- The bumper round the front and sides of a robotic mower's shell. It meets obstacles first and keeps feet from the blade.
- Datum: the lawn under the axle's middle; x forward, y to each side, z up.
- Shell: half width 196, turning in by 22.5° from x 137; nose at x 354. Edge at z 68 on the sides, 88 at the nose.
- Shell tabs, 3 mm thick, for 2.9 mm screws from below: (126, 200) and (205, 172) at z 68; (317.5, 115) and (355, 28) at z 88.
- Wheel arch: 113 radius about z 106.
- Blade: 110 radius about x 66, set from 25 to 60 above the lawn.
- Two charging plates, 19 high, curved to 62 radius over 44°, at (346, 110, 74), facing 39° outward, with M4 studs behind.
- Lower edge: 25 to 35 at the sides, at least 50 at the nose to clear tufts.
- Impact: 183 N. Sun, rain. 4,000 a year.

One moulding wraps the nose from arch to arch. ASA takes sun and knocks, and left unpainted it hides scratches.

The lower edge is the main choice. It runs 31 mm above the lawn beside the blade and rises to 60 at the nose, where the mower has to ride over grass. Set to 25 or 30 mm, the blade turns lower than even the side edge, so distance has to keep feet off it: about 100 mm from the lip to the blade's tips at the sides, 199 at the nose. Foot probes must show that this is enough before the mower is sold. A lip along it grows from 3.2 mm at the sides to 12.7 at the nose, so the nose meets obstacles with its stiffest edge.

The wall is 2.6 mm, with 1.5° of draft. At the top it turns inward as a ledge that meets the shell's flank across a 0.5 mm seam. Eight bosses hang from the ledge onto the shell's tabs. A blow of 183 N on the nose falls mostly on the two there, up to 92 N each. The lip lies about 30 mm below their tabs and pries at the screws as well, so a push of 183 N on the lip has to be tried on a sample.

Two curved pads carry the charging plates. Their 5.8 mm stud holes run across the tool's draw and are drilled afterwards in a jig. The lower side panel stands 1.6 mm proud, and the nose has a shallow upright hollow. The panel is hollowed 1.6 mm from behind, because with a plain inside the wall there would be 4.2 mm and might sink and warp. The hollow is open below, so it draws with the core. It ends 2.6 mm short of the panel's top and front edges, where the wall would otherwise thin to 1 mm.

The model, in CadQuery:

```python
"""Skirt."""

import math
import cadquery as cq

WALL = 3
DRAFT = 1
AXLE_Z = 106
PILOT = {2.9: 2.4, 3.5: 2.9, 4.2: 3.5}  # mouths of the cored holes for thread-forming screws
ROOF = [
    ((-118, 106), (-121, 168, 106), 5.5, (-106, 108, 106), (-107, 106)),
    ((-113, 141), (-117.5, 168, 142), 5.5, (-103, 108, 138), (-104, 138)),
    ((-100, 173), (-105, 168, 177), 6, (-92, 108, 168), (-93, 169)),
    ((-76, 200), (-82, 168, 207), 6, (-72, 108, 195), (-73, 196)),
    ((-45, 218), (-50, 168, 230), 6.5, (-44, 108, 214), (-44.5, 216)),
    ((-10, 226), (-12, 168, 241.5), 7, (-11, 108, 223), (-11, 225)),
    ((23, 223.5), (26, 168, 241), 6.5, (23, 108, 225.5), (23, 228)),
    ((54, 211.5), (60, 168, 230.5), 4, (56, 106, 224.5), (56, 228)),
    ((82, 198), (90, 168, 215), 2, (88, 103, 222), (88, 226.5)),
    ((114, 192), (120, 166, 206.5), 2, (122, 99, 218.5), (122, 223.5)),
    ((148, 186.5), (152, 160, 199.5), 2, (156, 93, 213), (156, 218)),
    ((184, 178), (186, 149, 191), 2, (190, 87, 205.5), (191, 210.5)),
    ((218, 168.5), (220, 138, 181.5), 2, (224, 82, 196), (225, 201)),
    ((250, 157), (253, 127, 170), 2, (258, 76, 184.5), (260, 189)),
    ((276, 147), (281, 118, 158.5), 2.5, (291, 69, 171.5), (293, 175.5)),
    ((291, 137.5), (299, 114, 147.5), 3, (321, 63, 156.5), (324, 159.5)),
    ((297.5, 125), (306.5, 115, 130), 4, (339, 60, 135), (343.5, 136)),
    ((300, 104), (309, 117, 105), 4.5, (346.5, 60, 105), (351, 105)),
    ((301.5, 72), (311, 118, 72), 4.5, (349.5, 60, 72), (354, 72)),
]
FLANK = [(60, 196, 137), (155, 192.5, 123), (250, 187, 84)]  # height, half width, x where it turns toward the nose
FLANK_ANGLE, FLANK_BEND = 22.5, 60
ARCH_R = 113
SIDE_EDGE_Z = 68
NOSE_EDGE_Z = 88
SEAM = 0.5
NOSE_GUIDE_Y = 56
SKIRT_SCREWS = [(126, 199.6, 90, SIDE_EDGE_Z), (205, 171.9, 67.5, SIDE_EDGE_Z), (317.5, 115, 43, NOSE_EDGE_Z), (355.2, 28, 2, NOSE_EDGE_Z)]  # x, y, heading, height
SKIRT_PLAN = [(80, 195, 0), (136, 195, 60), (299, 127.5, 22), (326, 101, 90), (347, 66, 45), (351, 25, 200), (351, 0, 0)]
SKIRT_TOP = [(0, 102.5), (152, 84.5), (230, 116), (275, 110), (315, 104.5), (390, 103.5)]
SKIRT_BOTTOM = [(0, 31), (60, 31), (164, 33.5), (222, 56), (270, 58), (330, 60), (390, 60)]
SKIRT_LIP = [(0, 3.2), (160, 3.2), (230, 7), (275, 12), (320, 12.7), (390, 12.7)]
SKIRT_WALL, LEDGE, LEDGE_DROP, SKIRT_DRAFT, SKIRT_END_X = 2.6, 10.5, 5, 1.5, 94
DENT, DENT_W = 3.5, 12  # the upright hollow in the middle of the nose
PANEL, PANEL_PROUD = [(70, 68), (221, 59), (239, 28)], 1.6  # raised lower panel, seen from the side
HOLLOW_SHIFT = (-1.55, -2.51)  # x, z: sets the hollow behind the panel 2.6 short of its top and front edges
CONTACT_AT, CONTACT_HEADING, CONTACT_R, CONTACT_SPAN = (298, 71), 39, 62, 44
CONTACT_Z, CONTACT_H, CONTACT_T = 74, 19, 1.5
STUD_HOLE = (5.8, 7)  # diameter, depth


def slope(degrees):
    return math.tan(math.radians(degrees))


def polar(r, degrees, centre=(0, 0)):
    return centre[0] + r * math.cos(math.radians(degrees)), centre[1] + r * math.sin(math.radians(degrees))


def outline(points):
    """A closed wire through points (u, v) or (u, v, corner radius)."""
    face = cq.Face.makeFromWires(cq.Wire.makePolygon([cq.Vector(*p[:2]) for p in points], close=True))
    for u, v, r in (p for p in points if len(p) > 2 and p[2]):
        corner = min(face.Vertices(), key=lambda c: (c.Center() - cq.Vector(u, v)).Length)
        face = face.fillet2D(r, [corner])
    return face.outerWire()


def symmetric(half):
    """A whole outline from its left half."""
    return [*half, *[(p[0], -p[1], *p[2:]) for p in reversed(half) if p[1]]]


def peg(x, y, z0, z1, d, draft=0.5):
    """A round pin, d across at z0, that narrows toward z1."""
    return cq.Workplane(obj=cq.Solid.makeCone(d / 2, d / 2 - (z1 - z0) * slope(draft), z1 - z0, cq.Vector(x, y, z0)))


def twin(body):
    """The body and its mirror image across the centre line."""
    return body.union(body.mirror("XZ"))


def flank_at(z):
    """Half width and turning point of the flank at a height."""
    weights = [math.prod((z - o[0]) / (row[0] - o[0]) for o in FLANK if o is not row) for row in FLANK]
    return [sum(w * row[k] for w, row in zip(weights, FLANK)) for k in (1, 2)]


def roof_grid():
    """For each station six points from the flank to the centre, and the way that each moves when the skin is thickened by 1."""
    def lengthwise(line, k):
        ahead, behind = line[min(k + 1, len(line) - 1)] - line[k], line[k] - line[max(k - 1, 0)]
        return (ahead * (behind.Length ** 2 or 1) + behind * (ahead.Length ** 2 or 1)).normalized()

    def normal(way, side):
        return way.cross(side).normalized()

    def mitre(a, b):
        return (a + b) / (1 + a.dot(b))

    def level(v, flat):
        return cq.Vector(v.x, v.y, 0 if flat else v.z)

    creases = [cq.Vector(x, flank_at(z)[0] - max(x - flank_at(z)[1], 0) * slope(FLANK_ANGLE), z) for (x, z), *_ in ROOF]
    shoulders = [cq.Vector(*r[1]) for r in ROOF]
    edges = [cq.Vector(*r[3]) for r in ROOF]
    centres = [cq.Vector(r[4][0], 0, r[4][1]) for r in ROOF]
    grid = []
    for k, (crease, shoulder, edge, centre) in enumerate(zip(creases, shoulders, edges, centres)):
        along = [lengthwise(line, k) for line in (creases, shoulders, edges, centres)]
        middle, chord = along[1] + along[2], shoulder - edge
        flat = k in (0, len(ROOF) - 1)  # the end stations lie flat
        up = level(normal(middle, chord), flat) * ROOF[k][2]
        band = normal(along[0], crease - shoulder)
        points = [crease + (crease - shoulder).normalized() * 14, shoulder, shoulder - chord / 3 + up, edge + chord / 3 + up, edge, centre]
        ways = [
            band,
            mitre(normal(along[1], crease - shoulder), normal(along[1], chord - up * 4.5)),
            normal(middle, chord - up * 1.5),
            normal(middle, chord + up * 1.5),
            mitre(normal(along[2], chord + up * 4.5), normal(along[2], (edge - centre) * 2 - cq.Vector(0, edge.y, 0))),
            normal(along[3], cq.Vector(0, 1, 0)),
        ]
        grid.append((points, [level(w, flat) for w in ways]))
    return grid


def flipped(p):
    return cq.Vector(p.x, -p.y, p.z)


def above_roof(inset):
    """The air over the roof's skin, moved inward by inset."""
    sections = []
    for points, ways in roof_grid():
        left = [p - w * inset for p, w in zip(points, ways)]
        right, far = [flipped(p) for p in left], points[5] + ways[5] * 125 + cq.Vector(0, 240, 0)
        lines = [(left[0], left[1]), (right[1], right[0]), (right[0], flipped(far)), (flipped(far), far), (far, left[0])]
        curves = [left[1:5], [left[4], left[5], right[4]], right[4:0:-1]]
        edges = [cq.Edge.makeLine(*line) for line in lines]
        splines = [cq.Edge.makeSpline(c, parameters=[float(i) for i in range(len(c))]) for c in curves]
        sections.append(cq.Wire.assembleEdges([edges[0], *splines, *edges[1:]]))
    return cq.Workplane(obj=cq.Solid.makeLoft(sections))


def shell_body(inset):
    """The shell as a solid, inset from its skin."""
    plans = []
    for z, y, x in FLANK:
        y, x, nose = y - inset, x - inset * slope(FLANK_ANGLE / 2), 375 - inset
        plan = outline(symmetric([(-135 + inset, y), (x, y, FLANK_BEND - inset), (nose, y - (nose - x) * slope(FLANK_ANGLE))]))
        plans.append(plan.translate(cq.Vector(0, 0, z)))
    return cq.Workplane(obj=cq.Solid.makeLoft(plans)).cut(above_roof(inset))


def skirt_boss(x, y, heading, z):
    """The boss for a skirt screw, which stands on the shell's tab."""
    plane = cq.Plane((*polar(2, heading, (x, y)), z + WALL), (*polar(1, heading), 0), (0, 0, 1))
    section = cq.Sketch().rect(9.8, 5.8).vertices().fillet(2.6).reset()
    return cq.Workplane(plane).placeSketch(section).extrude(125 - z - WALL, taper=-0.5)


def eased(table, s):
    """A value from a table of straight runs, with the corners rounded."""
    def straight(s):
        (s0, a), (s1, b) = next((pair for pair in zip(table, table[1:]) if s <= pair[1][0]), table[-2:])
        return a + (b - a) * (s - s0) / (s1 - s0)
    return sum(straight(s + k) * (10 - abs(k)) for k in range(-9, 10)) / 100


def skirt_sweep(part, proud=0):
    """The skirt's "outside" or "inside" as a solid along its plan."""
    plan = outline(symmetric(SKIRT_PLAN[:-1]))
    path = cq.Wire.assembleEdges([e for e in plan.Edges() if e.Center().x > SKIRT_PLAN[0][0] + 1])
    length = path.Length()
    sections, count = [], 65
    for k in range(count):
        at, way = path.positionAt(k / (count - 1)), path.tangentAt(k / (count - 1))
        out = cq.Vector(way.y, -way.x, 0)
        out = out * math.copysign(1, out.dot(at - cq.Vector(150, 0, 0)))
        s = min(k, count - 1 - k) / (count - 1) * length
        top, bottom, lip = (eased(table, s) for table in (SKIRT_TOP, SKIRT_BOTTOM, SKIRT_LIP))
        dent = DENT * math.exp(-(at.y / DENT_W) ** 2)
        wall = lambda z: LEDGE + proud - dent + (100 - z) * slope(SKIRT_DRAFT)
        brow, rim = top - LEDGE_DROP, wall(bottom) + dent + lip
        if proud:
            shift = SKIRT_WALL * (part == "inside")
            corners = [(wall(80) - 2.2 - shift, 80), (wall(80) - shift, 80), (wall(15) - shift, 15), (wall(15) - 2.2 - shift, 15)]
        elif part == "outside":
            corners = [(-5, top + 2.4), (wall(brow), brow), (wall(bottom + 4), bottom + 4), (rim - 0.6, bottom + 2.8), (rim, bottom - 2), (-5, bottom - 2)]
        else:
            corners = [(-9, top + 1.2), (wall(brow) - SKIRT_WALL, brow - 1.8), (wall(bottom) - SKIRT_WALL, bottom), (rim + 8, bottom), (rim + 11, 5), (-9, 5)]
        sections.append(cq.Wire.makePolygon([at + out * d + cq.Vector(0, 0, z) for d, z in corners], close=True))
    return cq.Workplane(obj=cq.Solid.makeLoft(sections))


def contact_pad(inset):
    """The bulge that carries the left contact."""
    r, top = CONTACT_R - CONTACT_T - inset, CONTACT_Z + CONTACT_H / 2 + 1.5 - inset
    section = outline([(40 - inset, 55), (r + (CONTACT_Z - 55) * slope(DRAFT), 55), (r + (CONTACT_Z - top) * slope(DRAFT), top, 2), (40 - inset, top + 18)])
    width = 2 * (CONTACT_R * math.sin(math.radians(CONTACT_SPAN / 2)) + 3 - inset)
    sides = (
        cq.Workplane("XY", origin=(0, 0, 50))
        .polyline([(38, -width / 2 - 7), (70, -width / 2 + 5), (70, width / 2 - 5), (38, width / 2 + 7)])
        .close()
        .extrude(60, taper=2)
    )
    return (
        cq.Workplane("XZ")
        .placeSketch(cq.Sketch().face(section))
        .revolve(360, (0, 0, 0), (0, 1, 0))
        .intersect(sides)
        .rotate((0, 0, 0), (0, 0, 1), CONTACT_HEADING)
        .translate((*CONTACT_AT, 0))
    )


def panel_area():
    """All that lies within the raised panels' outline, seen from the side."""
    side_view = outline([(PANEL[0][0], 10), PANEL[0], (*PANEL[1], 16), PANEL[2], (PANEL[2][0], 10)])
    return cq.Workplane("XZ").placeSketch(cq.Sketch().face(side_view)).extrude(250, both=True)


def skirt_outside():
    heel = -math.degrees(math.acos(SKIRT_END_X / ARCH_R))
    arc = [polar(ARCH_R, a, (0, AXLE_Z)) for a in (0, heel / 2, heel)]
    wheel_arch = (
        cq.Workplane("XZ")
        .moveTo(*arc[0])
        .threePointArc(arc[1], arc[2])
        .lineTo(SKIRT_END_X - 1, 0)
        .lineTo(40, 0)
        .lineTo(40, AXLE_Z + 20)
        .lineTo(ARCH_R, AXLE_Z + 20)
        .close()
        .extrude(280, both=True)
    )
    return (
        skirt_sweep("outside")
        .union(skirt_sweep("outside", PANEL_PROUD).intersect(panel_area()))
        .union(twin(contact_pad(0)))
        .cut(wheel_arch)
    )


def skirt_core():
    hollow_area = panel_area().translate((HOLLOW_SHIFT[0], 0, HOLLOW_SHIFT[1]))
    core = (
        skirt_sweep("inside")
        .union(skirt_sweep("inside", PANEL_PROUD).intersect(hollow_area))  # hollows the panels from behind
        .union(twin(contact_pad(SKIRT_WALL)))
    )
    for row in SKIRT_SCREWS[:-1]:
        core = core.cut(twin(skirt_boss(*row)))
    above_edge = cq.Workplane("XY", origin=(0, 0, SIDE_EDGE_Z + 6)).box(1200, 1200, 400, centered=(True, True, False))
    core = core.union(shell_body(-SEAM).intersect(above_edge))
    core = core.cut(twin(skirt_boss(*SKIRT_SCREWS[-1])))
    for x, y, _, z in SKIRT_SCREWS:
        core = core.union(twin(peg(x, y, z, z + WALL + (7.5 if y < NOSE_GUIDE_Y else 9.5), PILOT[2.9])))
    return core


def stud_hole():
    """The hole in the face of the left contact."""
    x, y = polar(CONTACT_R, CONTACT_HEADING, CONTACT_AT)
    frame = cq.Plane(origin=(x, y, CONTACT_Z), normal=(*polar(1, CONTACT_HEADING), slope(DRAFT)))
    return cq.Workplane(frame).circle(STUD_HOLE[0] / 2).extrude(-STUD_HOLE[1])


skirt = skirt_outside().cut(skirt_core()).cut(twin(stud_hole()))

result = skirt
```
